Housing for one screw terminal of a motor drive, wires up to 16 mm², 500 V mains or the 707 V bus. Heights count from the board, the rest from the screw's axis; the wire enters at the front.
- Board: 1.6 mm thick, two 2.4 mm holes 8.4 mm in front, 3.4 mm to each side.
- Current bar: 4.7 x 2 mm, top at 14.6 mm. Its leg stands 4.9 to 6.9 mm behind and is soldered into the board. It has barbed shoulders 8.7 mm wide at 2.5 to 5 mm, and over them a stem 7 mm wide up to 9.5 mm.
- Steel cage: 8.2 x 6.6 mm, rises 6.5 mm until its roof is at 24.7 mm, and must not turn. Its wire opening is 5.2 mm wide and starts at 5.9 mm. An apron 3.4 mm wide, which shuts the entry under the risen cage, hangs from its floor: it reaches 5.7 mm in front, and down to 0.4 mm when the cage is open.
- Screw: head 6.4 x 2.4 mm, underside at 25.4 mm; it must not fall out.
- Room: pitch 10.16 mm, 8 mm behind, 15 mm in front.
- Loads: 1.4 N m and 50 N from the screwdriver, 80 N pull on the wire.
- 400,000 a year.

This housing insulates live metal, guides a moving cage and lets barbs bite into it. Flame-retardant PA6 is tough enough for the barbs, and at 400,000 a year it is moulded.

All rooms for bar, cage and screw open toward the board. The housing drops over the loaded clamp, and the mould needs a slide only for the wire's funnel. The screwdriver hole is 5.6 mm wide at its narrowest, so a lip of 0.4 mm holds the 6.4 mm head captive.

The body is 10.1 mm wide for the 10.16 mm pitch. The cage's shaft starts at 8.4 mm, which leaves side walls of about 0.6 mm and 0.1 to 0.3 mm of play a side, so the cage cannot turn.

Up to 16 mm high the back stands out to 7.9 mm. That puts 0.9 mm of plastic behind the bar's leg; the upper body's 7.1 mm would leave under 0.1 mm.

Two six-sided pegs crush into the board's holes and relieve the solder. The wire's pull gives 80 / (2 × 4.4) = 9 MPa in them. The screwdriver's torque gives more: the bar's soldered pin stands 14.3 mm behind the pegs, so 1400 / 14.3 = 98 N falls on the pegs and as much on the pin. That is 98 / (2 × 4.4) = 11 MPa in the pegs, which PA6 bears, but the solder is not free of the torque. Nor is it free of the pull: a thick wire lies some 10 mm over the board, and the pegs do not hold upward. The housing tips about its front edge, 15.7 mm before the pin, and 80 × 10 / 15.7 = 51 N lifts the pin.

The model, in FreeCAD:

```python
"""Power pole."""

import math
import FreeCAD as App
import Part
from FreeCAD import Vector


def span(middle, size):
    return (middle - size / 2, middle + size / 2)


def mid(ends):
    return (ends[0] + ends[-1]) / 2


DRAFT = 0.5
ROOT_R = 0.8
BOARD = 1.6
PRESS = 0.2
PRESS_PLAY = 0.1
CLAMP_PLAY = 0.2
POLE_PITCH, POLE_Y, POLE_HEIGHT, COLLAR, COLLAR_TOP = 10.16, (-5.9, 7.1), 27, 7.9, 29
NOSE_Y, HEEL_Y, NOSE_HEIGHT, NOSE_WIDTH, PROBE_SLOT = -9.8, 7.9, 16, 9.8, (6.6, 1.5, 3.4)
POLE_PEGS, POLE_PEG_HOLE = [(-3.4, -8.4), (3.4, -8.4)], 2.4  # they share the wire's pull and the screwdriver's torque with the bar's soldered pin
POWER_CLAMP = dict(head=(6.4, 2.4), lip=0.4, shank=10.8, tip=14.6, travel=6.5,
                   cage=(8.2, 6.6), strip=1.5, slack=(0.2, 0.2), apron=(3.4, 5.5), guide=3.45,
                   bar=(4.7, 2), leg_y=5.9, stem=(7, 9.5), leg=8.4, grip=(2.5, 5))
CAGE_BEND = 0.5


def inset(ends, amount):
    return (ends[0] + amount, ends[1] - amount)


def draw_in(start, end, lean):
    """How far a side that leans by lean degrees draws in between two levels."""
    return abs(end - start) * math.tan(math.radians(lean))


def block(xs, ys, start, end, lean=0):
    """A box from level start to level end; its sides draw in by lean degrees on the way."""
    amount = draw_in(start, end, lean)
    near, far = (xs, ys), (inset(xs, amount), inset(ys, amount))
    (low_x, low_y), (high_x, high_y) = (near, far) if end > start else (far, near)
    # a wedge tapers along its y axis, which is then turned up to z
    wedge = Part.makeWedge(low_x[0], min(start, end), -low_y[1], -high_y[1], high_x[0],
                           low_x[1], max(start, end), -low_y[0], -high_y[0], high_x[1])
    return wedge.rotated(Vector(0, 0, 0), Vector(1, 0, 0), 90)


def disc(diameter, start, end, lean):
    """A round pad from start up to end; its side draws in by lean degrees on the way."""
    radius = diameter / 2
    return Part.makeCone(radius, radius - draw_in(start, end, lean), end - start, Vector(0, 0, start))


def rounded_rect(xs, ys, z, radius):
    (x0, x1), (y0, y1) = xs, ys
    k = radius * (1 - math.sqrt(0.5))
    points = [
        (x0 + radius, y0), (x1 - radius, y0), (x1 - k, y0 + k),
        (x1, y0 + radius), (x1, y1 - radius), (x1 - k, y1 - k),
        (x1 - radius, y1), (x0 + radius, y1), (x0 + k, y1 - k),
        (x0, y1 - radius), (x0, y0 + radius), (x0 + k, y0 + k),
    ]
    points = [Vector(x, y, z) for x, y in points]
    edges = []
    for i in range(0, 12, 3):
        a, b, middle, c = points[i], points[i + 1], points[i + 2], points[(i + 3) % 12]
        edges.append(Part.LineSegment(a, b).toShape())
        edges.append(Part.Arc(b, middle, c).toShape())
    return Part.Wire(edges)


def rounded_block(xs, ys, start, end, lean, radius):
    """A block with rounded corners, from start up to end."""
    amount = draw_in(start, end, lean)
    near = rounded_rect(xs, ys, start, radius)
    far = rounded_rect(inset(xs, amount), inset(ys, amount), end, radius - amount)
    return Part.makeLoft([near, far], True, True)


def hexagon(hole, place, start, end):
    """Pegs too small for ribs: their six edges crush in the round hole."""
    radius = (hole + PRESS) / 2
    corners = [Vector(place[0] + radius * math.cos(math.radians(60 * i)),
                      place[1] + radius * math.sin(math.radians(60 * i)), start) for i in range(6)]
    return Part.Face(Part.makePolygon(corners + corners[:1])).extrude(Vector(0, 0, end - start))


def cage_floor(clamp):
    """The face on which the wire lies in the open cage; the bar's top face is z = 0."""
    return -clamp["bar"][1] - clamp["slack"][0] - clamp["travel"]


def apron_front(clamp):
    return -clamp["cage"][1] / 2 - (1.1 + CAGE_BEND) * clamp["strip"]


def head_bore(clamp):
    under = clamp["tip"] + clamp["shank"]
    return (under - 0.2, under + clamp["head"][1] + 0.1)


def cage_pockets(clamp):
    """The room of a clamp, open to the board: the guides of cage and apron, the bar's channel, the grooves that hold its leg, and the screw head's bore."""
    (width, length), (bar, thickness), (stem, rise), (roof, lip) = clamp["cage"], clamp["bar"], clamp["stem"], head_bore(clamp)
    front, leg, tip = -(length + CLAMP_PLAY) / 2, span(clamp["leg_y"], thickness), clamp["tip"]
    apron = (clamp["apron"][0], (apron_front(clamp) - CLAMP_PLAY / 2, 0), tip + cage_floor(clamp))
    rooms = []
    for across, ys, top in ((width, (front, clamp["guide"]), roof), apron, (bar, (front, mid(leg)), roof), (bar, (0, leg[1]), tip + 0.1), (stem, leg, rise)):
        rooms.append(block(span(0, across + CLAMP_PLAY), ys, top, 0, -DRAFT))
    rooms.append(block(span(0, clamp["leg"] + PRESS_PLAY), leg, 0, clamp["grip"][1]))
    rooms.append(disc(clamp["head"][0] + CLAMP_PLAY, roof, lip, DRAFT))
    return rooms


def wire_entry(clamp, front=NOSE_Y):
    """A funnel to the cage's mouth."""
    (width, length), tip = clamp["cage"], clamp["tip"]
    mouth = rounded_block(span(0, width - 2 * clamp["strip"]), (tip + cage_floor(clamp), tip - clamp["bar"][1] / 2),
                          length / 2, -front, -5, 0.2)
    return mouth.rotated(Vector(0, 0, 0), Vector(1, 0, 0), 90)


def clamp_rooms(clamp, top):
    driver = disc(clamp["head"][0] - 2 * clamp["lip"], head_bore(clamp)[1], top, -8)
    return cage_pockets(clamp) + [wire_entry(clamp), driver]


pole = block(span(0, POLE_PITCH - 0.06), POLE_Y, 0, POLE_HEIGHT, DRAFT)
back_edge = [e for e in pole.Edges if e.CenterOfMass.z > POLE_HEIGHT - 0.1 and e.CenterOfMass.y > POLE_Y[1] - 1]
pole = pole.makeChamfer(1.2, back_edge)

nose = block(span(0, NOSE_WIDTH), (NOSE_Y, HEEL_Y), 0, NOSE_HEIGHT, DRAFT)

collar = disc(COLLAR, POLE_HEIGHT, COLLAR_TOP, 2)
collar = collar.makeFillet(0.25, [e for e in collar.Edges if e.BoundBox.ZMin > COLLAR_TOP - 0.1])

part = pole.multiFuse([nose, collar]).removeSplitter()
collar_root = [e for e in part.Edges if isinstance(e.Curve, Part.Circle) and abs(e.CenterOfMass.z - POLE_HEIGHT) < 0.005]
part = part.makeFillet(0.3, collar_root)

for room in clamp_rooms(POWER_CLAMP, COLLAR_TOP):
    part = part.cut(room)
part = part.cut(block(span(0, PROBE_SLOT[0]), (POLE_Y[0] - PROBE_SLOT[1], POLE_Y[0]), NOSE_HEIGHT, NOSE_HEIGHT - PROBE_SLOT[2]))

coring = rounded_block(span(0, 4), (NOSE_Y + 1.5, POLE_Y[0] + 1.5), 0, 4, DRAFT, ROOT_R)
coring = coring.makeFillet(0.5, [e for e in coring.Edges if e.BoundBox.ZMin > 3.9])
part = part.cut(coring)

pegs = [hexagon(POLE_PEG_HOLE, place, 0, 0.1 - BOARD) for place in POLE_PEGS]
part = part.multiFuse(pegs).removeSplitter()

result = part
Part.show(result)
```
